Design the knob that a listener turns to tune a portable radio, pick its band or set its volume; one design serves all three shafts.

- Shaft: 6 mm, flatted to 4.5 mm over its last 10 mm. Its tip stands 10 mm in front of the control panel.
- The knob's back edge runs 1 mm off that panel.
- Shafts are 35 mm apart, and fingers need at least 10 mm between knobs.
- A bright cap, 18.7 mm inside and 2.3 mm deep at its middle, is glued over the front.
- Must push on by hand, not wobble, and pull off for repair with 20 to 35 N.
- Three per radio: 150,000 a year.

A plain moulded bore would either be loose or crack in time, since plastic relaxes. So the ABS hub is slit to its root, 1.2 mm wide, and a bought spring ring round its 8.4 mm outside closes it. The ring keeps up the grip; the pull-off force is to be tested.

The bore is 0.005 mm under the shaft's radius over a seat 4 mm long. Behind a short cone that leads the shaft in, only this seat grips. Deeper in, the bore is 0.05 mm larger in radius, so the jaws close where the ring presses.

At 23 mm across, the knobs leave 12 mm for fingers. Skirt, web and front are all about 2 mm thick, which avoids sink marks. An 18.6 mm spigot, 2 mm high, centres the cap. The skirt tapers slightly, and the mould parts at its edge. Behind the seat the bore widens by 0.055 mm, and a square step there would catch on the core pin and scrape the seat. So it widens over a slope 0.5 mm long, on the flat too, and the pin is drawn last, once the hub is clear of the steel round it and its jaws can spring open.

The model, in OpenSCAD:

```openscad
// Knob. z runs forward from its back edge, which is 1 mm in front of the control panel.

$fn = 96;

SKIN = 2;
DRAFT = 0.5;
ROOT = 0.5;
KNOB_D = 23;
KNOB_H = 9;
SPIGOT_D = 18.6;
HUB_END = 0.5;
HUB_R = 4.2;
SLIT = 1.2;
SEAT_L = 4;
SEAT_GRIP = 0.005;
SEAT_EASE = 0.05;
SEAT_SLOPE = 0.5;
SHAFT_D = 6;
SHAFT_FLAT = 4.5;
eps = 0.01;

rim = KNOB_D / 2;
spigot = SPIGOT_D / 2;
seat_end = HUB_END + 1 + SEAT_L;
tight = SHAFT_D / 2 - SEAT_GRIP;
wide = SHAFT_D / 2 + SEAT_EASE;

function point(corner) = [corner[0], corner[1]];
function direction(a, b) = (b - a) / norm(b - a);

// The arc of radius r that rounds corner p between its neighbours a and b.
function rounded(a, p, b, r) =
    let (
        u = direction(a, p),
        v = direction(p, b),
        turn = atan2(cross(u, v), u * v),
        side = sign(turn),
        heading = atan2(u[1], u[0]),
        centre = p - u * r * tan(abs(turn) / 2) + side * r * [-u[1], u[0]],
        steps = ceil($fn / 4)
    )
    [for (i = [0 : steps])
        let (h = heading + turn * i / steps)
        centre + side * r * [sin(h), -cos(h)]];

// A solid of revolution about z from [radius, z] corners; a third number rounds its corner.
module turned(profile) {
    n = len(profile);
    rotate_extrude()
        polygon([for (i = [0 : n - 1])
            each len(profile[i]) > 2
                ? rounded(point(profile[(i + n - 1) % n]), point(profile[i]),
                          point(profile[(i + 1) % n]), profile[i][2])
                : [profile[i]]]);
}

module body() {
    turned([
        [0, HUB_END],
        [HUB_R, HUB_END],
        [HUB_R + 0.12, KNOB_H, ROOT],
        [spigot - SKIN, KNOB_H, ROOT],
        [spigot - SKIN, KNOB_H - SKIN],
        [rim - SKIN - 0.15, KNOB_H - SKIN, ROOT],
        [rim - SKIN, 0],
        [rim, 0],
        [rim - 0.15, KNOB_H, 1],
        [spigot, KNOB_H],
        [spigot, KNOB_H + SKIN],
        [0, KNOB_H + SKIN]
    ]);
}

module lead_in() {
    translate([0, 0, HUB_END - eps])
        cylinder(h = 1 + eps, r1 = SHAFT_D / 2 + 0.3, r2 = SHAFT_D / 2 + SEAT_EASE);
}

module slit() {
    length = 2 * HUB_R + 2;
    narrowing = 2 * (KNOB_H - HUB_END) * tan(DRAFT);
    translate([0, 0, HUB_END - eps])
        linear_extrude(height = KNOB_H - HUB_END + eps,
                       scale = [1 - narrowing / length, 1 - narrowing / SLIT])
            square([length, SLIT], center = true);
}

// the bore widens behind the seat over a slope, on the flat too, so that the core pin, drawn last, can spread the jaws
module bore() {
    flat_tight = SHAFT_D - SHAFT_FLAT - tight;
    flat_wide = SHAFT_D - SHAFT_FLAT - wide;
    difference() {
        turned([
            [0, 0],
            [tight, 0],
            [tight, seat_end],
            [wide, seat_end + SEAT_SLOPE],
            [wide, KNOB_H],
            [0, KNOB_H]
        ]);
        rotate([90, 0, 90])
            linear_extrude(height = 2 * SHAFT_D, center = true)
                polygon([
                    [-SHAFT_D, -eps],
                    [flat_tight, -eps],
                    [flat_tight, seat_end],
                    [flat_wide, seat_end + SEAT_SLOPE],
                    [flat_wide, KNOB_H + eps],
                    [-SHAFT_D, KNOB_H + eps]
                ]);
    }
}

difference() {
    body();
    lead_in();

    // the hub is slit to its root
    slit();

    // its jaws grip only under the ring, and should pull off at 20 to 35 N
    bore();
}
```
